Two brush rollers of a floor cleaner are driven from a closed, greased gear case at one end. Design the gear that turns a roller; the same piece should serve both, 6,000 a year.

Datum: the case's outer wall face toward the roller, z into the case. A 688 bearing (8 x 16 x 5 mm) sits at z = 1 to 6, in a boss that ends at z = 6.2. All teeth are module 0.8, 20°. The front gear meets a 12-tooth pinion (shift +0.3) at 14.4 mm, from z = 6.5 up, and must turn at half its speed. The rear one meets a 48-tooth idler (shift -0.3) at 28.3 mm, at z = 6.6 to 11.4. Another wheel turns above z = 12.

The roller has a slightly yielding socket, 6.16 mm square with corners rounded to 7.9 mm at z = -1.2, and narrowing by 0.6° on each side to its end at z = -11.5. It is pulled off by hand at a tilt of 10°. Torque reaches 0.4 N m in a jam, and the speed is 1,300 rpm.

Half the pinion's speed means 24 teeth, and the 14.4 mm distance calls for a shift of -0.3. The teeth span z = 6.5 to 11.5, which covers the idler and stays 0.5 mm below the next wheel.

Gear, bearing seat and drive square are one moulding in acetal, which runs well in grease and needs no joint between tooth and roller. In a jam the tooth force is 0.4/0.0096 = 42 N.

The seat is 8.05 mm for a light press in the bearing. A 10 mm collar, 0.5 mm high, sets the gear off the bearing's inner ring, so the teeth clear the boss.

The square is 6.2 mm at its root and narrows by the same 0.6° as its socket. Where they meet it is 0.025 mm over the socket, so it drives without play. Sharp corners would measure 8.8 mm; rounded to 7.9 mm, they pass through the bearing. Torsion in it stays under 10 MPa. Its last 2.3 mm taper more steeply, to let the tilted roller on and off.

A recess in the gear's face and a 3.2 mm core hole keep the walls even.

CAD program (build123d, mm):

```python
"""Roller gear."""

from functools import cache
from math import acos, cos, degrees, pi, radians, sin, tan
from build123d import *

def step(point, length, angle):
    return point[0] + length * cos(radians(angle)), point[1] + length * sin(radians(angle))


DRAFT = 0.6
MODULE, PRESSURE, BACKLASH, SHIFT = 0.8, 20, 0.06, 0.3
ROLLER_TEETH = 24
SQUARE = 6.2
SQUARE_ROUND = 7.9
SQUARE_STEPS = (-0.5, -8.2, -10.5)


def rect(x0, x1, y0, y1, r=0):
    with BuildSketch() as s:
        with Locations(((x0 + x1) / 2, (y0 + y1) / 2)):
            RectangleRounded(abs(x1 - x0), abs(y1 - y0), r) if r else Rectangle(abs(x1 - x0), abs(y1 - y0))
    return s.sketch


def tile(w, h, r=0, at=(0, 0)):
    return rect(at[0] - w / 2, at[0] + w / 2, at[1] - h / 2, at[1] + h / 2, r)


def discs(d, points=((0, 0),), bore=0):
    with BuildSketch() as s:
        with Locations(*points):
            Circle(d / 2)
            if bore:
                Circle(bore / 2, mode=Mode.SUBTRACT)
    return s.sketch


def poly(points):
    """A polygon; a third number rounds its corner."""
    corners = [p[:2] for p in points]
    area = sum(a[0] * b[1] - a[1] * b[0] for a, b in zip(corners, corners[1:] + corners[:1]))
    with BuildSketch() as s:
        Polygon(*(corners if area > 0 else corners[::-1]), align=None)
        for x, y, r in (p for p in points if len(p) > 2):
            fillet(s.vertices().sort_by_distance((x, y, 0))[0], r)
    return s.sketch


def prism(sketch, z0, z1, lean=DRAFT, on=Plane.XY):
    """A sketch drawn at z0 and extruded to z1; its sides lean in toward z1."""
    plane, solids = on.offset(z0), []
    way = plane.z_dir * (1 if z1 > z0 else -1)
    for face in sketch.faces():
        solid = Solid.extrude(plane * face, way * abs(z1 - z0))
        sides = [f for f in solid.faces() if abs(f.normal_at().dot(way)) < 0.5]
        solids.append(solid.draft(sides, Plane(plane.origin, z_dir=way), lean) if lean else solid)
    return Part(solids)


def pad(sketch, z0, z1, lean=DRAFT, on=Plane.XY):
    add(prism(sketch, z0, z1, lean, on))


def pocket(sketch, z0, z1, lean=DRAFT, on=Plane.XY):
    add(prism(sketch, z0, z1, lean, on), mode=Mode.SUBTRACT)


def turned(profile):
    """A profile of (radius, z), revolved about z."""
    with BuildPart() as p:
        revolve(Plane.XZ * (poly(profile) if isinstance(profile, list) else profile), Axis.Z)
    return p.part


@cache
def teeth(count, shift):
    """Involute teeth, the first on +x."""
    angle, pitch = radians(PRESSURE), MODULE * count / 2
    base, tip, root = pitch * cos(angle), pitch + MODULE * (1 + shift), pitch - MODULE * (1.25 - shift)
    involute = lambda a: tan(a) - a
    half = lambda r: degrees((pi / 2 + 2 * shift * tan(angle) - BACKLASH / MODULE) / count + involute(angle) - involute(acos(base / max(r, base))))
    start = base if base - root > 0.2 else root
    at = lambda r, way, turn=0: step((0, 0), r, turn + way * half(r))
    with BuildLine() as tooth:
        for way in (-1, 1):
            ThreePointArc(at(start, way), at((start + tip) / 2, way), at(tip, way))
            if start > root:
                Line(at(root, way), at(start, way))
        Line(at(tip, -1), at(tip, 1))
        Line(at(root, 1), at(root, -1, 360 / count))
    with BuildSketch() as s:
        make_face([edge.rotate(Axis.Z, 360 * k / count) for k in range(count) for edge in tooth.edges()])
    return s.sketch


with BuildPart() as p:
    pad(teeth(ROLLER_TEETH, -SHIFT), 6.5, 11.5, 0)
    pad(discs(10), 6.5, 6, 0)
    pad(discs(8.05), 6, 0.8, 0)  # seat of a 688 bearing
    root, land, tip = SQUARE_STEPS  # the square's corners are round, and pass the bearing
    r = SQUARE_ROUND / 2
    pad(discs(SQUARE_ROUND), 0.8, root, 0)
    add(prism(tile(SQUARE, SQUARE), root, tip) & turned([(0, root), (r, root), (r - 0.08, land), (r - 1.5, tip), (0, tip)]))
    pocket(discs(12.8), 11.5, 8.8, 3)
    pocket(discs(3.2), 8.8, land - 0.5)

result = p.part
```
